Design the main arm of a mobile X-ray unit, which carries the tube head at its tip and swings up and down. It joins two steel hubs, 44 mm in diameter and 46 mm long, whose axes lie 790 mm apart; both hubs sit in forks about 50 mm wide. The load bends it with 240 N m at the main pivot, falling to nothing at the tip. A parallel link, 16 mm thick, closes to 52.7 mm from the arm's axis at full height, and a finger (about 25 mm) should not be caught between them. Conduit clips with M3 screws go on one side, 150 and 600 mm from the main pivot. An M6 x 8 button-head screw goes in the other side, 46 mm from the tip's axis. We build 200 a year, for indoor use.

The finger gap limits the height: 52.7 mm less half the link leaves 44.7 mm, and 25 mm of that must stay free. That allows about 20 mm above and below the axis, so the arm is a 40 mm square tube. At full height the link also runs past the main hub, though, and the hub's 22 mm radius would leave only 22.7 mm there, 2.3 mm too little for a finger. The upper stop is a buffer in the end bracket, 75 mm from the tip's axis, which meets the tube's plain underside. The bracket's designer is asked to move it 2.6 mm round that axis, towards the arm, so that the swing ends 2 degrees sooner, at 65 degrees above level. The link's pivots lie 135 mm below the arm's, so the link then stays 135 x cos 65° = 57 mm from the arm's axis. That leaves 27 mm beside the hub, 2 mm of it for the buffer's give, and 29 mm beside the tube.

With a 3 mm wall the section modulus is about 5,000 mm3, and 240 N m gives roughly 50 MPa beside the main hub. S235 is enough and welds well. The same 40 mm of width leaves 5 mm to each side of the forks.

The tube is sawn from stock, and both ends are milled to the hubs' 44 mm round. The hubs then sit in the copes at the right distance for welding, with weld on all four walls. Two M3 holes on one side take the clips. There is also an M6 hole on the other side, 46 mm from the tip's axis.

The model, in CadQuery:

```python
"""Arm."""

import cadquery as cq

ARM_L = 790
ARM = 40
ARM_WALL = 3
ARM_R = 5
HUB_D = 44
CLIP_X, ARM_SCREW_X = (150, 600), ARM_L - 46


def holes(d, depth, points, y):
    """Holes that start at the points (x, z) of the face at y; a negative depth goes towards +Y."""
    return (
        cq.Workplane("XZ", origin=(0, y, 0))
        .pushPoints(points)
        .circle(d / 2)
        .extrude(depth)
    )


arm = (
    cq.Workplane("YZ", origin=(-12, 0, 0))
    .rect(ARM, ARM)
    .extrude(-(ARM_L - 24))
    .edges("|X")
    .fillet(ARM_R)
    .faces("<X or >X")
    .shell(-ARM_WALL)
    .cut(holes(HUB_D, ARM, [(x, 0) for x in (0, -ARM_L)], ARM / 2))
    .cut(holes(3, ARM_WALL, [(-x, 0) for x in CLIP_X], ARM / 2))
    .cut(holes(6, -ARM_WALL, [(-ARM_SCREW_X, 0)], -ARM / 2))
)

result = arm
```
